Visitors answer a robot's questions on a pad that one housing must carry, with its wiring hidden; eleven are built a year for indoor use. From the pad's centre, with x up its slope, four buttons with 60 mm rings sit 62 mm above, below, left and right in a 2 mm cover plate, under which a board and plugs hang up to 12 mm deep (the board is 24 mm wide between the arms and has a 12 mm hole at x 20 for a post), and two arms of 16 mm tube come from above at 22 mm to each side, end at x 48 and have M4 threads facing the housing's back at x 57 and 73. The housing should stay under 30 mm thick and bear a 100 N push on the lowest button.

Four buttons in a cross fit a square that stands on its corner: 156 mm wide, with 32 mm corners, it leaves at least 4 mm outside the rings. I mill the tray from solid 6061-T6, which gives floor, walls and a screw post in one piece without a mould for eleven parts.

The pocket is 17 mm deep below the cover, because the 16 mm tubes lie inside it. Two notches, 16.4 mm wide, let them in at the top, and four 4.5 mm holes in the 3 mm floor meet their threads. Total thickness is 22 mm.

Walls of 4 mm form a ledge for the cover, with a 1.5 mm rim round its edge. A post 20 mm above centre takes the cover's single M3 screw, in the free middle between the buttons.

A 100 N push makes 11.9 N m at the lower screws, x 57, about 10 MPa at the walls' top edge.

The part in FreeCAD (millimetres):

```python
"""Pad tray."""

import FreeCAD as App
import Part
from FreeCAD import Vector

Z = Vector(0, 0, 1)
SIDES = (-1, 1)
TUBE_D = 16
STALK_Y = 22
STALK_SCREWS = (22, 38)
PAD_W, PAD_R, PAD_T, PAD_FLOOR, PAD_FACE_T, PAD_RIM, PAD_LEDGE, PAD_DROP = 156, 32, 22, 3, 2, 1.5, 4, 95
PAD_SCREW = 20
PITCH = {2: 0.4, 2.5: 0.45, 3: 0.5, 4: 0.7, 5: 0.8, 6: 1, 8: 1.25, 10: 1.5}


def down(points, z, d, depth, kind=""):
    holes = []
    for x, y in points:
        at = Vector(x, y, z)
        holes.append(Part.makeCylinder(d / 2, depth, at, -Z))
        if kind == "blind tap":
            holes.append(Part.makeCylinder((d - PITCH[d]) / 2, depth + 3 * PITCH[d], at, -Z))
    return holes


PAD_SEAT, PAD_POST, PAD_NOTCH = PAD_T - PAD_FACE_T, 10, TUBE_D + 0.4
PAD_BOLTS = [(PAD_DROP - at, s * STALK_Y) for at in STALK_SCREWS for s in SIDES]
PAD_HOLES = down(PAD_BOLTS, PAD_FLOOR, 4.5, PAD_FLOOR) + down([(PAD_SCREW, 0)], PAD_SEAT, 3, 8, "blind tap")


def pad_square(inset, z, height):
    w = PAD_W - 2 * inset
    block = Part.makeBox(w, w, height, Vector(-w / 2, -w / 2, z))
    corners = [e for e in block.Edges if e.BoundBox.ZLength > height / 2]
    return block.makeFillet(PAD_R - inset, corners).rotated(Vector(0, 0, 0), Z, 45)


tray = pad_square(0, 0, PAD_T)
tray = tray.cut(pad_square(PAD_RIM, PAD_SEAT, PAD_FACE_T))

post = Part.makeCylinder(PAD_POST / 2, PAD_T, Vector(PAD_SCREW, 0, PAD_FLOOR))
notches = [
    Part.makeBox(50, PAD_NOTCH, PAD_T, Vector(PAD_DROP - 10 - 25, s * STALK_Y - PAD_NOTCH / 2, PAD_FLOOR))
    for s in SIDES
]
pocket = pad_square(PAD_LEDGE, PAD_FLOOR, PAD_T).cut(post).multiFuse(notches).removeSplitter()
tray = tray.cut(pocket)

for hole in PAD_HOLES:
    tray = tray.cut(hole)

result = tray.removeSplitter()
Part.show(result)
```
